A catch lever, 3 mm thick with a 4.5 mm hole, has to swing freely on the cam of a rope clamp, and this axle holds it there. Measured from the 6 mm round seat on the cam that faces the lever, a 3 mm hole runs 7.7 mm back through the cam; the clamp's frame passes 5.5 mm in front of the seat and 1.8 mm behind the cam's rear face. The thumb loads the lever with up to 20 N, as far as 14 mm in front of the seat. Mud and rain reach the joint, nobody will service it, and 8,000 are used a year.

The lever must stay loose however hard the axle is set, so the axle is a shoulder rivet: the shoulder lands on the seat and fixes the gap. It is headed from 304 stainless wire and passivated.

The 4.3 mm shank is 3.3 mm long, which leaves the lever 0.2 mm of play in its hole and 0.3 mm along the axle. The 6 mm head is a low dome of 1.2 mm and clears the frame by 1 mm.

A 2.9 mm tail passes through the cam and is upset to 4.35 mm wide and 0.9 mm high, half the room behind. If the tail alone took the thumb's tilt, 20 N x 14 mm, it would see about 118 MPa, which soft 304 stands.

The part in OpenSCAD (millimetres):

```openscad
// Lever axle.

$fn = 96;

PLAY = 0.1;
EDGE_R = 0.4;
AXLE_HEAD = 6;
AXLE_DOME = 1.2;
AXLE_D = 4.5;
AXLE_TAIL = 3;
// in diameters: how far a tail stands out, and how wide it is upset
PROUD = 0.7;
SET_RATIO = 1.5;
CAM_W = 11.4;
WEB = 2;
LEVER_T = 3;

eps = 0.01;
arc_steps = 24;

upset = true;
head = AXLE_HEAD;
dome = AXLE_DOME;
d = AXLE_D - 2 * PLAY;
length = LEVER_T + 3 * PLAY;

top = length + dome;
rise = dome - EDGE_R;
dome_r = (pow(head / 2, 2) + pow(rise, 2)) / (2 * rise);
dome_angle = asin(head / 2 / dome_r);

// Down from z = 0: upset behind the work, or still straight, with the same volume.
module rivet_tail(d, grip, upset, proud = PROUD) {
    high = proud * d / pow(SET_RATIO, 2);
    set_r = d / 2 * SET_RATIO;
    fillet_r = high / 2;
    depth = upset ? grip + high / 2 : grip + proud * d;

    rotate_extrude() {
        translate([0, -depth])
            square([d / 2, depth + eps]);
        if (upset)
            translate([0, -grip - high])
                polygon(concat(
                    [[0, 0], [0, high], [set_r, high]],
                    [for (i = [0 : arc_steps])
                        let (a = -90 * i / arc_steps)
                        [set_r - fillet_r + fillet_r * cos(a), fillet_r + fillet_r * sin(a)]]
                ));
    }
}

module rivet() {
    rotate_extrude()
        polygon(concat(
            [[0, 0], [d / 2, 0], [d / 2, length], [head / 2, length]],
            [for (i = [0 : arc_steps])
                let (a = dome_angle * (1 - i / arc_steps))
                [dome_r * sin(a), top - dome_r * (1 - cos(a))]]
        ));
}

union() {
    rivet();
    rivet_tail(AXLE_TAIL - PLAY, CAM_W / 2 + WEB, upset);
}
```
